- Long side member of a belt conveyor. It holds the bearing blocks of the head and tail rollers; the same part should serve both sides.
- Datum: the head end; the rollers' axes are 3,490 mm apart, each 50 mm beyond the rail's end.
- Blocks: 24 mm thick tongues, 48 mm high, that enter the rail's ends. The head block has M8 threads at 15, 60 and 95 mm. The tail block has two, 35 mm apart, and must travel 50 mm to tension the belt.
- Support: a welded frame underneath from 305 to 3,155 mm.
- On top of the far rail: two sensors, each on M3 screws 26 mm apart, centred at 336.5 and 770 mm. Under the near rail: an M5 earth screw.
- Load: 90 kg of cartons on the belt, up to 30 kg of drive at the head end.
- 300 a year.

The blocks slide into the rail, so a hollow section is both beam and guide. Standard S235 box section, 70 x 30 x 2.5 mm, leaves 25 mm inside for the 24 mm tongue. It is sawn to 3,390 mm and drilled. The weld seam inside such a section can stand 1 mm high or more, which is all the play that the tongue has. The tongues reach up to 120 mm in, so where the seam lies in a wide wall, it is ground flush for 125 mm from each end, before the rail is welded to its frame. The model shows the section without its seam.

Set on edge, it carries 30 kg on the 305 mm overhang at about 294 × 305 / 7,600 = 12 MPa.

Three 9 mm holes in the outer wall fix the head block. At the tail a slot of the same width runs 85 mm between centres: 35 mm for the two screws and 50 mm for the travel. It is drilled in a row and milled out.

The M3 and M5 threads share one narrow face. Turned half round for the other side, that face points up on the far rail and down on the near one. So the sensors get their threads on top, the earth screw gets its thread underneath, and one drawing serves both.

The part in CadQuery (millimetres):

```python
"""Side rail. Z runs along it from the head end, and -Y points outward; X points up on the far rail and down on the near one.
HEAD_X, TAIL_X, QUEUE_X and SENSOR_X count from a point 765 mm along the rail."""

import cadquery as cq

CLEARANCE = {3: 3.4, 4: 4.5, 5: 5.5, 6: 6.6, 8: 9, 10: 11, 12: 13.5, 16: 17.5, 20: 22}

CARTON = (310, 97, 194)
ROW = 6

HEAD_X = -815
TAIL_X = 2675
BLOCK_NOSE = 50

# drawn without its weld seam; in a wide wall, that is ground flush inside for 125 mm from each end
W, H, WALL = 70, 30, 2.5
LENGTH = TAIL_X - HEAD_X - 2 * BLOCK_NOSE
R = 2 * WALL

BLOCK_SCREWS = (110, 145)
FIXED_SCREWS = (65, *BLOCK_SCREWS)  # the head blocks have a third, which braces the drive plate against the toothed belt's pull
TAKE_UP = 40
SLACKEN = 10
RAIL_HOLES = [(0, x - BLOCK_NOSE) for x in FIXED_SCREWS]
RAIL_EARTH_THREAD = (0, 160)  # under the near rail, on bare metal
SLOT_FROM, SLOT_TO = (LENGTH + BLOCK_NOSE - x for x in (BLOCK_SCREWS[1] + SLACKEN, BLOCK_SCREWS[0] - TAKE_UP))
QUEUE_X, RUN_OUT = -480, 100  # the first carton at the pick point, and the belt's way while it ramps down
SENSOR_X = (QUEUE_X - CARTON[1] / 2 + RUN_OUT, QUEUE_X + (ROW - 1) * CARTON[1])
SENSOR_SPAN = 26
SENSOR_THREADS = [(0, x - HEAD_X - BLOCK_NOSE + i * SENSOR_SPAN / 2) for x in SENSOR_X for i in (-1, 1)]

outer_wall = cq.Workplane("XZ", origin=(0, -H / 2, 0))
side_wall = cq.Workplane("YZ", origin=(W / 2, 0, 0))

bore = (
    cq.Workplane("XY")
    .rect(W - 2 * WALL, H - 2 * WALL)
    .extrude(LENGTH)
    .edges("|Z")
    .fillet(R - WALL)
)

rail = (
    cq.Workplane("XY")
    .rect(W, H)
    .extrude(LENGTH)
    .edges("|Z")
    .fillet(R)
    .cut(bore)
)

rail = (
    rail.copyWorkplane(outer_wall)
    .pushPoints(RAIL_HOLES)
    .hole(CLEARANCE[8], WALL)
    .copyWorkplane(side_wall)
    .pushPoints(SENSOR_THREADS)
    .hole(3, WALL)
    .copyWorkplane(side_wall)
    .pushPoints([RAIL_EARTH_THREAD])
    .hole(5, WALL)
    .copyWorkplane(outer_wall)
    .pushPoints([(0, (SLOT_FROM + SLOT_TO) / 2)])
    .slot2D(SLOT_TO - SLOT_FROM + CLEARANCE[8], CLEARANCE[8], 90)
    .cutBlind(-WALL)
)

result = rail
```
